- Guides one carbon brush onto a 16 mm commutator and brings it current: 3.2 A steady, 30 A for 50 ms.
- Datum: the commutator's axis, heights outward.
- Brush: 2.5 mm round the commutator, 7 mm along it, 8 mm long; its back is at 15.9 mm when new. The spring behind it is 3.4 mm across.
- Brush terminal: a disc 7.8 mm across and 0.5 mm thick, clamped with its underside at 19.5 mm.
- Cap: M9 x 0.5 thread up to 23.7 mm, removed at every brush change.
- Supply lead: a spring clip 2.8 mm wide and 8.8 mm inside when free, centred at 13 mm.
- An insulating sleeve is moulded on from 15.5 mm outward, and must not creep or pull off. It fits a 13 mm hole.
- Carbon dust, vibration.
- Yearly need: 20,000.

The guide is conductor, slideway and nut in one, which points to free-cutting brass. It is turned from bar, then broached for the brush.

The slot measures 2.65 x 7.15 mm, so the brush slides with 0.15 mm of play. The spring is wider than the slot. A 3.7 mm bore through the slot's middle makes room for it and guides it as the brush wears. The slot's outer end is chamfered to lead a new brush in.

The body is 10 mm across and stops at 10 mm height, 2 mm clear of the commutator. A groove 3 mm wide and 9.2 mm at its root spreads the clip by 0.4 mm, which gives the contact its pressure. A second groove at 17 mm anchors the sleeve.

The head is 11 mm across, to leave 1 mm of wall outside the M9 thread. A relief below the thread lets the cap press the terminal flat on its floor, and a countersunk mouth leads the terminal in.

With a smooth head the guide could turn in its sleeve: the anchor groove is round, so only friction would resist the cap's torque at a brush change, and a turned guide sets the brush askew to the commutator's bars. The head therefore has a straight knurl along its full length, which the sleeve's melt fills: 69 grooves at 0.5 mm pitch, 11 mm across the crests. They are 0.2 mm deep, which keeps the crests 0.1 mm wide. At the knurl's roots, 0.8 mm of wall remains outside the thread and 0.7 mm outside the relief, so the knurl is rolled before the head is bored, while the metal behind it is solid.

CAD program (CadQuery, mm):

```python
"""Brush guide."""

import cadquery as cq

CHAMFER = 0.3
BRUSH = (2.5, 7, 8)  # round the commutator, along it, long: narrower than a bar, so that it shorts coils only between the poles
BRUSH_PLAY = 0.15
SPRING_BORE = 3.7  # through the middle of the brush's slot, where it guides the spring
GUIDE_D = 10
GUIDE_HEAD_D = 11
KNURL = (69, 0.2)  # grooves round the head, at 0.5 pitch, and their depth: they keep the guide from turning in its sleeve
GUIDE_TIP = 10
GUIDE_SHOULDER = 18.5
GUIDE_FLOOR = 19.5
GUIDE_TOP = 24.5
GUIDE_MOUTH = 10  # countersink that leads the terminal in
SLOT_LEAD = (0.4, 1.6)  # chamfer that leads the brush in, and the radius of its corners
GROOVE_ROOT = 9.2
CLIP_GROOVE = (13, 3)  # height, width
ANCHOR_GROOVE = (17, 1.3)  # the sleeve's melt fills it
CAP_THREAD = (9, 0.5)  # M9 x 0.5, six turns
CAP_RELIEF = (9.2, 1.3)

BRUSH_SLOT = (BRUSH[0] + BRUSH_PLAY, BRUSH[1] + BRUSH_PLAY)


def guide_outline(*grooves):
    """Corners (radius, z) of the guide's outside, from its tip, with these grooves."""
    body, head, root = GUIDE_D / 2, GUIDE_HEAD_D / 2, GROOVE_ROOT / 2
    notches = [corner for z, wide in grooves for corner in ((body, z - wide / 2), (root, z - wide / 2), (root, z + wide / 2), (body, z + wide / 2))]
    return [(0, GUIDE_TIP), (body - CHAMFER, GUIDE_TIP), (body, GUIDE_TIP + CHAMFER), *notches, (body, GUIDE_SHOULDER), (head, GUIDE_SHOULDER), (head, GUIDE_TOP)]


thread, relief, mouth, (lead, corner) = CAP_THREAD[0] / 2, CAP_RELIEF[0] / 2, GUIDE_MOUTH / 2, SLOT_LEAD

knurl = (
    cq.Workplane("XY")
    .polarArray(GUIDE_HEAD_D / 2, 0, 360, KNURL[0])
    .polygon(4, 2 * KNURL[1])  # a corner points inward and cuts a V of 90 degrees
    .extrude(GUIDE_TOP + 1)  # only the head reaches out that far
)
slot = cq.Workplane("XY").box(*BRUSH_SLOT, GUIDE_TOP, centered=(True, True, False))
# drawn from above the floor downwards, so x and y change places
slot_lead = (
    cq.Workplane("YX", origin=(0, 0, GUIDE_FLOOR))
    .placeSketch(cq.Sketch().rect(BRUSH_SLOT[1] + 2 * lead, BRUSH_SLOT[0] + 2 * lead).vertices().fillet(corner))
    .extrude(2 * lead, taper=45)
)

guide = (
    cq.Workplane("XZ")
    .polyline([*guide_outline(CLIP_GROOVE, ANCHOR_GROOVE), (mouth, GUIDE_TOP), (thread, GUIDE_TOP - mouth + thread), (thread, GUIDE_FLOOR + CAP_RELIEF[1]),
               (relief, GUIDE_FLOOR + CAP_RELIEF[1]), (relief, GUIDE_FLOOR), (0, GUIDE_FLOOR)])
    .close()
    .revolve(360, (0, 0, 0), (0, 1, 0))
    .cut(knurl)
    .cut(slot)
    .cut(slot_lead)
    .copyWorkplane(cq.Workplane("XY", origin=(0, 0, GUIDE_FLOOR)))
    .cskHole(SPRING_BORE, SPRING_BORE + 2 * lead, 90, GUIDE_FLOOR)
)

result = guide
```
